A plate that carries hoses and a sensor has to stand 26 mm in front of a robot's wrist reducer. Four M6 screws on a 128 mm circle hold it, and each needs a distance piece. A fifth goes under a cable clip elsewhere on the robot, also at 26 mm and on an M6 screw. That makes 6,000 a year for 1,200 robots.

Round the reducer there is little room. Measured from its axis, a raised body ends at a radius of 57 mm, and the flange on which the pieces stand ends at 70 mm. The nearest other screw heads are 8.5 mm across, with their centres 16.7 mm away on the same circle.

Each screw pulls with about 10 kN. The place is wet with coolant mist.

This is a plain sleeve, turned from C45 bar, parted off and faced at the other end, then zinc-plated against the coolant.

The length is 26 mm. The bore is 6.6 mm, the normal clearance for M6. The screws stand 64 mm from the axis, so a 12 mm outside runs from 58 to 70 mm: 1 mm clear of the raised body and level with the flange's edge. The nearest screw head is still more than 6 mm away.

All edges are broken by 0.5 mm, which leaves a ring from 7.6 to 11 mm to bear on. That is 50 mm², so 10 kN presses with about 200 MPa, which C45 bears. The clip takes the same sleeve, so there is only one kind to stock.

The model, in build123d:

```python
"""Dress spacer."""

import math
from typing import NamedTuple
from build123d import *

WRIST_LENGTH = 175
LEAD_IN = 0.5
SEAL_LEAD = (1, 2.75)  # 20 degrees, wherever an O-ring or an oil seal goes over an edge: a side, and its length
CLEARANCE = {3: 3.4, 4: 4.5, 5: 5.5, 6: 6.6, 8: 9, 10: 11, 12: 13.5, 16: 17.5, 20: 22}
COUNTERBORE = {4: 8, 5: 10, 6: 11, 8: 15, 10: 18, 12: 20}
WAYS = {"+X": (1, 0, 0), "-X": (-1, 0, 0), "+Y": (0, 1, 0), "-Y": (0, -1, 0), "+Z": (0, 0, 1), "-Z": (0, 0, -1)}


def point(side, level, spot=(0, 0)):
    """The point at a level along an axis; spot gives the other two coordinates in the order x, y, z."""
    coordinates = list(spot)
    coordinates.insert("XYZ".index(side[-1]), level)
    return Vector(*coordinates)


def facing(side, level, spot=(0, 0)):
    """The plane at that point which looks toward side."""
    return Plane(point(side, level, spot), x_dir=(0, 1, 0) if side[1] == "X" else (1, 0, 0), z_dir=WAYS[side])


def at(side, level, spot=(0, 0), turn=0):
    """The place of a round piece whose z points toward side."""
    return facing(side, level, spot).location * Rot(0, 0, turn)


def polar(radius, angle, centre=(0, 0)):
    return (centre[0] + radius * math.cos(math.radians(angle)), centre[1] + radius * math.sin(math.radians(angle)))


def circle_of(diameter, count, start=0, centre=(0, 0)):
    return [polar(diameter / 2, start + 360 * k / count, centre) for k in range(count)]


class Holes(NamedTuple):
    """Like holes in the face that looks toward side. steps: (diameter, depth), from the mouth inward."""

    side: str
    level: float
    spots: list
    steps: list
    kind: str = "drilled"  # or tapped, reamed, bored
    through: bool = True
    seals: tuple = ()  # the steps that take an O-ring or an oil seal

    def corners(self):
        """(diameter, depth) along the wall; a bored seat has a lead-in, and a seal's step a long one."""
        corners, top = [], 0
        for k, (diameter, depth) in enumerate(self.steps):
            wide, long = SEAL_LEAD if k in self.seals else (LEAD_IN, LEAD_IN) if self.kind == "bored" and not top else (0, 0)
            if depth > top:
                mouth = [(diameter + 2 * wide, top)] if wide else []
                corners, top = [*corners, *mouth, (diameter, top + long), (diameter, depth)], depth
        return corners

    def seats(self):
        """Where the heads of their screws bear."""
        sunk = self.steps[0][1] if self.kind == "drilled" and len(self.steps) > 1 else 0
        return [at(self.side, self.level, spot) * Pos(0, 0, -sunk) for spot in self.spots]


def clear(side, level, spots, screw, depth, sunk=0):
    return Holes(side, level, spots, [(COUNTERBORE[screw], sunk), (CLEARANCE[screw], depth)] if sunk else [(CLEARANCE[screw], depth)])


def outline(corners, plane=Plane.XY):
    """A sketch through corners (u, v) or (u, v, radius)."""
    with BuildSketch(plane) as sketch:
        with BuildLine():
            Polyline(*[corner[:2] for corner in corners], close=True)
        make_face()
        for u, v, radius in (corner for corner in corners if len(corner) > 2 and corner[2]):
            fillet(sketch.vertices().sort_by_distance((u, v, 0))[0], radius)
    return sketch.sketch


def revolved(profile, plane=Plane.XY):
    """A round body about the plane's normal, from corners (radius, height) or (radius, height, blend)."""
    with BuildPart() as body:
        revolve(outline(profile, Plane(plane.origin, plane.x_dir, -plane.y_dir)), Axis(plane.origin, plane.z_dir))
    return body.part


class Round(NamedTuple):
    """A turned piece along z: corners (diameter, z) of its outside and of its bore, and grooves (diameter, from, to)."""

    outside: list
    inside: list = []
    grooves: list = []


def stepped(start, *steps, way=1):
    """Corners of steps (diameter, to z), with a lead-in at both ends; way is -1 for a bore."""
    corners = []
    for diameter, end in steps:
        corners, start = [*corners, (diameter, start), (diameter, end)], end
    (d0, z0), (d1, z1), less = corners[0], corners[-1], 2 * LEAD_IN * way
    return [(d0 - less, z0), (d0, z0 + LEAD_IN), *corners[1:-1], (d1, z1 - LEAD_IN), (d1 - less, z1)]


def hollow(start, *steps):
    return stepped(start, *steps, way=-1)


def sleeve(outer, inner, start, end, plane=Plane.XY):
    return revolved([(inner / 2, start), (outer / 2, start), (outer / 2, end), (inner / 2, end)], plane)


T_SEAT = 146


class Reducer(NamedTuple):
    """A cycloidal reducer with its own main bearings: the case's flange seats on z = 0 and the carrier's face looks to +z."""

    flange: tuple  # diameter, thickness
    circle: tuple  # diameter, count, screw, first angle
    pilot: tuple  # diameter, depth
    body: tuple  # diameter, height
    carrier: tuple  # diameter, height
    bore: float

    def spots(self, centre=(0, 0)):
        return circle_of(self.circle[0], self.circle[1], self.circle[3], centre)

    def holes(self):
        return clear("+Z", self.flange[1], self.spots(), self.circle[2], self.flange[1])


T_REDUCER = Reducer((140, 10), (128, 12, 5, 15), (116, 16), (114, 14), (100, 17), 18)
DRESS_Z = 7
DRESS_SPACER_LENGTH = WRIST_LENGTH + DRESS_Z - T_SEAT - T_REDUCER.flange[1]
DRESS_SPACER = Round(stepped(0, (12, DRESS_SPACER_LENGTH)), hollow(0, (CLEARANCE[6], DRESS_SPACER_LENGTH)))
piece = DRESS_SPACER

bore = piece.inside or [(0, piece.outside[0][1]), (0, piece.outside[-1][1])]
with BuildPart() as body:
    add(revolved([(diameter / 2, z) for diameter, z in piece.outside + bore[::-1]]))
    for diameter, start, end in piece.grooves:
        add(sleeve(diameter + 10, diameter, start, end), mode=Mode.SUBTRACT)

result = body.part
```
